Rain and dust that enter the open end of a drone's arm must not run along it to the wiring. Each front arm is a carbon tube with a 36 mm bore. One aerial cable, 1.8 mm across, runs along its axis and has to pass the barrier. The cable is threaded before its end is soldered.

The barrier sits between the tube's open end and a wire opening whose edge is 130 mm further in. There is no pressure, only splashes, vibration from the motor and temperatures from 0 to 40 °C outdoors. Nothing may chafe the cable. We fit 40,000 a year, pushed in from the open end.

This is a flat disc with a hole, so I cut it from EPDM sheet on a steel-rule die; a moulding tool would add nothing. EPDM stands weather and water, and is soft enough not to cut the cable's jacket.

The outside is 36.8 mm, within 0.4 mm either way, and the hole is 1.5 mm. At 36 mm and 1.8 mm, the nominal sizes of tube and cable, the rubber would only touch both and squeeze neither: the disc could creep along the tube under vibration, rub the cable and let water past. At the sizes chosen, the disc is 0.4 to 1.2 mm larger than the bore and the hole 0.3 mm smaller than the cable; against splashes without pressure that grips and seals without a clamp. At 3 mm the disc is stiff enough to be pushed in square and to stay put, yet takes little of the 130 mm available. The hole is central because the cable runs on the axis, and the disc can go in either way round.

The model, in CadQuery:

```python
"""Aerial plug."""

import cadquery as cq

TUBE_BORE = 36
OUTER_PLUG_T = 3

# squeezed by the tube, and tight on the 1.8 cable
result = cq.Workplane("XY").circle((TUBE_BORE + 0.8) / 2).circle(1.5 / 2).extrude(OUTER_PLUG_T)
```
